Each bucket of a centrifuge holds one bottle, hangs at rest and swings level at 4,600 rpm. Heights are in mm from its pivot line, which runs 130 from the rotor's axis.

- The bottle is 98 across and 156 to the rim, and lifts straight out. It holds 750 mL of 1.2 g/mL, about 108 deep, and needs 4,400 g at its bottom.
- Two facing trunnions, 32 across, carry the bucket. Their ends are 109 apart, with edges of radius 5. From 145 apart they widen into the rotor's arms.
- Each trunnion takes 38 kN.
- Users lift the bucket off upward, by a bail 115 wide inside. It turns on 4 mm pins at +38, square to the trunnions, and folds down on the rim.
- The bowl's wall has a radius of 240; keep 10 clear.
- All buckets must match in mass. They are autoclaved at 121 °C.
- 6,000 a year.

Most of the bucket's load is its own and the bottle's mass times speed squared, so a light, strong metal pays twice. I use forged 7075-T6, turned and milled all over so that masses match, then hard anodised and sealed with PTFE.

The slots open downward, so the bucket lifts off. They widen downward by 7° a side, so they find the trunnion easily. The closed end is one arc of 16.1 mm radius. About 13 mm of length bears: 38,000 / (32 × 13) = 91 MPa. Above it stand 17 mm of metal, and 4.7 mm remain between slot and bore.

The bore is 99 mm. The floor's inside is 78 mm below the pivot, at 208 mm radius: 1.118e-5 × 20.8 × 4,600² = 4,920 g. The liquid there presses with 600 × 482² × (0.206² − 0.098²) = 4.6 MPa. The 4.5 mm wall then carries a hoop stress of 4.6 × 49.5 / 4.5 = 51 MPa.

Two ears above the rim take the bail's pins.

The model, in build123d:

```python
"""Bucket."""

from math import cos, radians, sin, tan
from build123d import *

TRUNNION_D = 32
BUCKET_BORE, BUCKET_R, BUCKET_FLOOR, BUCKET_FOOT, BUCKET_RIM = 49.5, 54, -78, -89, 33  # takes a 750 mL bottle, 98 across
BAND_R, LUG_R, LUG_FLANK, LUG_FOOT, LUG_ROOT, SLOT_FLOOR, SLOT_FILLET = 57, 72.5, 30, 2, -35, 54.2, 4
EAR_Z, EAR_R = BUCKET_RIM + 5, 12
EAR_TOP = EAR_Z + EAR_R
BUCKET_OUTSIDE = [(0, BUCKET_FOOT), (BUCKET_R, BUCKET_FOOT, 16), (BUCKET_R, LUG_ROOT, 20), (LUG_R, LUG_FOOT), (LUG_R, EAR_TOP)]
BUCKET_INSIDE = [(BUCKET_BORE, EAR_TOP), (BUCKET_BORE, BUCKET_FLOOR, 11), (0, BUCKET_FLOOR)]
SLOT_R, SLOT_FLARE, SLOT_FOOT = TRUNNION_D / 2 + 0.1, 7, -50  # the slot ends in one arc, which beds on the trunnion
SLOT_APEX = SLOT_R / sin(radians(SLOT_FLARE)) - 0.05
SLOT_MOUTH = (SLOT_APEX - SLOT_FOOT) * tan(radians(SLOT_FLARE))
PIN_SLOT = [(-SLOT_MOUTH, SLOT_FOOT), (SLOT_MOUTH, SLOT_FOOT), (0, SLOT_APEX, SLOT_R)]
OVER_RIM = [(-75, BUCKET_RIM), (-EAR_R, BUCKET_RIM, 4), (-EAR_R, EAR_TOP, 11.5), (EAR_R, EAR_TOP, 11.5), (EAR_R, BUCKET_RIM, 4), (75, BUCKET_RIM), (75, 60), (-75, 60)]
CUT = Mode.SUBTRACT


def outline(corners, inset=0):
    """A polygon whose corners are (u, v) or (u, v, radius)."""
    with BuildSketch() as shape:
        Polygon(*[c[:2] for c in corners], align=None)
        for u, v, radius in (c for c in corners if len(c) == 3):
            fillet(shape.vertices().sort_by_distance((u, v, 0))[0], radius)
        if inset:
            offset(amount=-inset, kind=Kind.INTERSECTION)
    return shape.sketch


def mirrored(corners):
    """The right half of a polygon, and then its left half."""
    return corners + [(-u, *rest) for u, *rest in reversed(corners)]


def revolved(corners):
    """The solid of a section (r, z) about z."""
    with BuildPart() as solid:
        with BuildSketch(Plane.XZ):
            add(outline(corners))
        revolve()
    return solid.part


BAND_PLAN = mirrored([(BAND_R / cos(radians(LUG_FLANK)) - abs(y) * tan(radians(LUG_FLANK)), y, *rest) for y, *rest in ((-LUG_R - 2,), (0, BAND_R), (LUG_R + 2,))])

with BuildPart() as slot:
    with BuildSketch(Plane.XZ.offset(SLOT_FLOOR)):
        add(outline(PIN_SLOT))
    extrude(amount=LUG_R)
    fillet(slot.edges().group_by(Axis.Y)[-1], SLOT_FILLET)
with BuildPart() as bucket:
    add(revolved(BUCKET_OUTSIDE + BUCKET_INSIDE))
    with BuildSketch(Plane.YZ):
        add(outline(OVER_RIM))
        with Locations((0, EAR_Z)):
            Circle(2)
    extrude(amount=LUG_R + 1, both=True, mode=CUT)
    extrude(outline(BAND_PLAN), EAR_TOP - BUCKET_FOOT, both=True, mode=Mode.INTERSECT)
    with PolarLocations(0, 2):
        add(slot.part, mode=CUT)

result = bucket.part
```
